Behind a scrubbing robot, a water-wiping beam trails on two stacked arms. The arms need a bracket that joins them to a sleeve turning about a vertical pin.

Datum: the sleeve's axis, and heights above the floor.

- Sleeve: steel, 30 in diameter, from 112 to 188 high.
- Arm pivots: horizontal and crosswise, 38 behind the axis, at 135 and 170. They must be parallel, or the beam tilts as it rises.
- Pivot screws: shoulder 8 in diameter and 30 long, clamped by a nut at the far end.
- Arms: 16 high, 21 wide over their bushes' flanges, reaching 10 past the pivots; they rise by about 15 degrees.
- Worst load: the beam catches an obstacle, and a pivot takes 400 N sideways.
- Water and detergent; 300 a year.

Both arms need a fork at one width, and a channel has that section. Rolled channel isn't stocked at 30 × 35 × 4, so I saw 76 mm off a 50 × 30 × 4 rectangular tube of S235, as long as the sleeve is high, cut it down to 35 deep, which opens one narrow side, and weld its back to the sleeve.

The 30 outside width matches the screws' shoulders. Inside, 22 leaves the arms 0.5 of side play at each flange. The pivots lie 23 from the channel's back, which puts them 38 behind the axis. An arm's corners sweep a radius of 12.8 and the web's inner face is 19 away, so nothing touches as the arms rise.

The holes are reamed to 8 through both flanges in line, which keeps the two pivots parallel.

Sideways, 400 N on one flange acts 19 from the web. If a 40 mm length of flange carries it, the bending is 7,600 / (40 × 4² / 6) = 71 MPa. The piece is powder coated after welding, with plugs in the four holes: a coat of 0.08 would narrow them to 7.84, and the screws wouldn't enter.

The part in OpenSCAD (millimetres):

```openscad
// Swivel channel. Its foot, 112 above the floor, lies on z = 0, and its back on y = 0, 15 behind the sleeve's axis; y points to the rear.

$fn = 96;

PIVOT_D = 8;
CHANNEL_W = 30;
CHANNEL_H = 35;
CHANNEL_T = 4;
CHANNEL_PIN = 23;
SWIVEL_LOW = 112;
SWIVEL_TOP = 188;
ARM_Z = [135, 170];

length = SWIVEL_TOP - SWIVEL_LOW;
pins = [for (z = ARM_Z) z - SWIVEL_LOW];
eps = 0.01;

difference() {
    translate([-CHANNEL_W / 2, 0, 0])
        cube([CHANNEL_W, CHANNEL_H, length]);
    translate([CHANNEL_T - CHANNEL_W / 2, CHANNEL_T, -eps])
        cube([CHANNEL_W - 2 * CHANNEL_T, CHANNEL_H, length + 2 * eps]);
    for (z = pins)
        translate([0, CHANNEL_PIN, z])
            rotate([0, 90, 0])
                cylinder(d = PIVOT_D, h = CHANNEL_W + 2 * eps, center = true);
}
```
